Three oval keys on a laboratory instrument's panel each pass a finger's press to a small switch. That makes 9,000 a year. Heights are in millimetres below the panel's face.

- Panel: 3 thick, with an oval opening of 20.5 × 15.
- A flexible foil covers the opening, its underside at 0.4. The key must lie close under it without pressing on the switch.
- Circuit board: top at 11.
- Switch: body 6 × 6 in the middle of the opening, button 3.5 across with its top at 1.5. Its terminals reach 4.5 from the centre along the oval's long axis.
- The switch's button bottoms after 0.25 of travel. A hard push must reach the board before it crushes the switch.
- A display, its front at 4, stands as close as 9.5 from the centre across the oval.
- The key must not fall out forward before the foil is on.

The key fills the space between foil and switch and must stay captive. It is moulded in ABS as a hollow cap, with a top 0.9 mm thick and walls of 1.5 mm, so it doesn't sink as a solid one would. Its two feet are 1.6 mm thick where they join the top, though, and can leave two shallow sinks under the foil. They don't affect the press, and a matt texture on the top hides them.

The cap is 20 × 14.5 mm, which leaves 0.25 mm all round. Resting on the button, its top lies 0.2 mm below the foil at nominal sizes. A gap of 0.05 mm would be too little: an error of 0.1 mm in the panel, the board's height or the switch alone would close it, and the foil would then press the switch. Tolerances of ±0.1 mm on each of those three and ±0.05 mm on the key's top add up to 0.18 mm, as the root of the sum of their squares.

A flange 1 mm wider all round sits 0.5 mm behind the panel and keeps the key in. Across the oval it reaches 8.25 mm from the centre, 1.25 mm short of the display.

Two feet run down past the switch, on the sides without terminals. They end 0.5 mm above the board. The normal 0.25 mm stroke doesn't bring them down. If a hard push makes the bottomed switch give another 0.25 mm, they carry load to the board; that is to be tested.

The model, in CadQuery, notes the matt texture but doesn't shape it:

```python
"""Oval key; the mould gives its top a matt texture."""

import cadquery as cq

WALL = 3
FOIL_T = 0.2
OVERLAY_T = 2 * FOIL_T  # the face, laminated on an unbroken clear foil
KEY_D = 14.5
KEY_OVAL = 20
KEY_TOP = -OVERLAY_T - 0.2  # the gap takes up the tolerances of panel, board height, switch and key
KEY_TRAVEL = 0.25
POST = 8
SWITCH_H = 9.5
KEY_FLANGE = (-WALL - 1.7, -WALL - 0.5)

(under, over), seat, stop = KEY_FLANGE, SWITCH_H - WALL - POST, KEY_TRAVEL + 0.25 - WALL - POST


def oval(grow, start, end, draft=0.06):
    a, b = KEY_OVAL / 2 + grow, KEY_D / 2 + grow
    return (
        cq.Workplane("XY", origin=(0, 0, start))
        .ellipse(a, b)
        .workplane(offset=end - start)
        .ellipse(a - draft, b - draft)
        .loft()
    )


def post(s):
    return (
        cq.Workplane("XY", origin=(0, 0, seat))
        .moveTo(0, s * (3.35 + 6) / 2)
        .rect(1.6, 6 - 3.35)
        .workplane(offset=under - seat)
        .moveTo(0, s * (3.4 + 6) / 2)
        .rect(1.5, 6 - 3.4)
        .workplane(offset=stop - under)
        .moveTo(0, s * (3.5 + 4.7) / 2)
        .rect(1.35, 4.7 - 3.5)
        .loft(ruled=True)
    )


key = (
    oval(0, over, KEY_TOP)
    .union(oval(1, under, over))
    .cut(oval(-1.5, under, seat))
    .faces(">Z")
    .edges()
    .fillet(0.3)
)
for s in (-1, 1):
    key = key.union(post(s))

result = key
```
